Solar panels for a satellite are built as sandwiches, and this is the sheet for the left half of a face. Six panels with two faces each take twelve of these in the year.

From the middle of the panel, in mm:

- The honeycomb core is 1,600 wide, 1,900 high and 25 thick.
- The other half of the face meets this one at x = 0, over a bonded strip that reaches 30 to each side.
- Bushes 30 across pass through at x = −615.5, y = 590, −55 and −700. Folded panels are clamped through them.
- Allow 18 kg for the finished panel, and 3 g square to its face at launch. The bushes stand up to 1,054 apart.
- Solar cells or wiring are bonded on top, so the face must be flat.
- The shop's sheet is at most 1.25 m wide.

A sandwich face works in plain tension and compression, so the sheet can be thin. At 3 g the panel weighs 530 N, or 174 Pa over its face. Across 1,054 mm that bends it with 24 N m per metre of width. Faces 25.5 mm apart carry this as 0.95 N per mm, which is 1.9 MPa in 0.5 mm of sheet.

So the skin is 0.5 mm 5052-H32, 800 × 1,900 mm and about 2 kg, and it fits the sheet width. It is laser-cut and stays flat. It has no screw holes, because the core, the strip and the cells are all bonded to it.

With no holes but the bushes', the skins would also shut air into every cell of a plain honeycomb. In orbit that air would pull at the glue with 0.1 MPa, far more than the launch does. So the core's designer is asked to order the 25 mm core with perforated cell walls, so that every cell opens into its neighbours and the air gets out at the panel's open edges. The skin then needs no vents of its own, but no panel may be bonded until that core is in hand.

The three holes are 30.5 mm, which leaves 0.25 mm round each bush. The bushes themselves take the clamping force, and the skin only has to clear them. The edge at x = 0 is straight and butts against the other half over the strip.

The part in build123d (millimetres):

```python
"""Wing skin."""

from build123d import *

POST_Y = 527
POST_Z = (590, -55, -700)
WING_W = 1600
WING_H = 1900
WING_SKIN = 0.5  # without vents, so the core must have perforated cell walls to let the air out
WING_GAP = 45
WING_ROOT, WING_FIRST = 1023, 1740
BLADE_OFFSET = 17
BUSH_D = 30
CUT = Mode.SUBTRACT
SIDES = (1, -1)
STACK_Y = (WING_W + WING_GAP) / 2 - (WING_FIRST - WING_ROOT) - BLADE_OFFSET  # the middle of the folded panels
HOLD_DOWNS = [(end * POST_Y - STACK_Y, z) for end in SIDES for z in POST_Z]
half = -1

with BuildPart() as skin:
    with BuildSketch():
        with Locations((half * WING_W / 4, 0)):
            Rectangle(WING_W / 2, WING_H)
        with Locations(*HOLD_DOWNS):
            Circle(BUSH_D / 2 + 0.25, mode=CUT)
    extrude(amount=WING_SKIN)

result = skin.part
```
